The cable plug of a servo motor screws onto this part. Seen from its mouth, the plug's nut needs an M23 x 1 thread from 4.6 to 11 mm and must not shake loose on a vibrating machine. At 16.3 mm comes the flat nose of a zinc connector head, with an M22 x 0.75 hole, threaded for 8.2 mm and 9.5 mm deep. A plastic insert's collar, 2.4 mm thick and 21 mm across, lies at the bottom of that hole and has to be held there. The insert's body, 19.4 mm across, reaches forward to the mouth. Someone may lean on the mouth with 100 N, and the joint to the head must keep out water. The yearly number is 20,000.

Two threads on a thin tube are lathe work, and free-cutting brass C360 takes fine threads cleanly. I turn it from tube, mill two flats 22 mm apart, and plate it.

The bore is 19.5 mm, 0.1 mm over the insert. The rear end goes 7.0 mm into the head, which leaves the 2.4 mm collar 0.1 mm of play. A 23.5 mm shoulder stops against the nose, and a locking sealant on the rear thread keeps water out.

Behind the front thread, a groove 2 mm wide with a 21 mm root takes an O-ring of 1.5 mm cord. It stands 0.5 mm above the thread, and the plug's nut rides on it, so friction keeps the nut from working loose.

The wall is thinnest, 0.75 mm, at the O-ring's groove and at the rear thread's relief. At the relief, 100 N × 17.8 mm / 233 mm³ gives 8 MPa.

The part in FreeCAD (millimetres):

```python
"""Barrel."""

import FreeCAD as App
import Part
from FreeCAD import Vector

SOCKET_D = 22
SOCKET_L = 9.5
BARREL_L, BARREL_D, BARREL_BORE, THREAD_D, THREAD, FLATS = 16.3, 21.2, 19.5, 23, (4.6, 11), 22
RELIEF, RELIEF_D, RING_GROOVE, RING_ROOT, BARREL_COLLAR = 1.5, 21.6, (13.2, 15.2), 21, 23.5
INSERT_COLLAR = 2.4
PLAY = 0.1
BARREL_END = BARREL_L + SOCKET_L - INSERT_COLLAR - PLAY


def half(*corners):
    """Half a section to revolve, from (diameter, z) corners."""
    points = [Vector(d / 2, 0, z) for d, z in corners]
    return Part.Face(Part.makePolygon(points + points[:1]))


(start, end), (g0, g1) = THREAD, RING_GROOVE
section = half((BARREL_BORE, 0), (BARREL_D - 0.6, 0), (BARREL_D, 0.3), (BARREL_D, start), (THREAD_D, start + 0.9), (THREAD_D, end),
               (RELIEF_D, end), (RELIEF_D, end + RELIEF), (THREAD_D, end + RELIEF), (THREAD_D, g0), (RING_ROOT, g0), (RING_ROOT, g1),
               (BARREL_COLLAR, g1), (BARREL_COLLAR, BARREL_L), (RING_ROOT, BARREL_L), (RING_ROOT, BARREL_L + RELIEF),
               (SOCKET_D, BARREL_L + RELIEF), (SOCKET_D, BARREL_END - 0.5), (SOCKET_D - 1, BARREL_END), (BARREL_BORE, BARREL_END))
part = section.revolve(Vector(0, 0, 0), Vector(0, 0, 1), 360)
for x in (-FLATS / 2 - 4, FLATS / 2):
    part = part.cut(Part.makeBox(4, THREAD_D, 2 * end + 1, Vector(x, -THREAD_D / 2, -end - 0.5)))

result = part
Part.show(result)
```
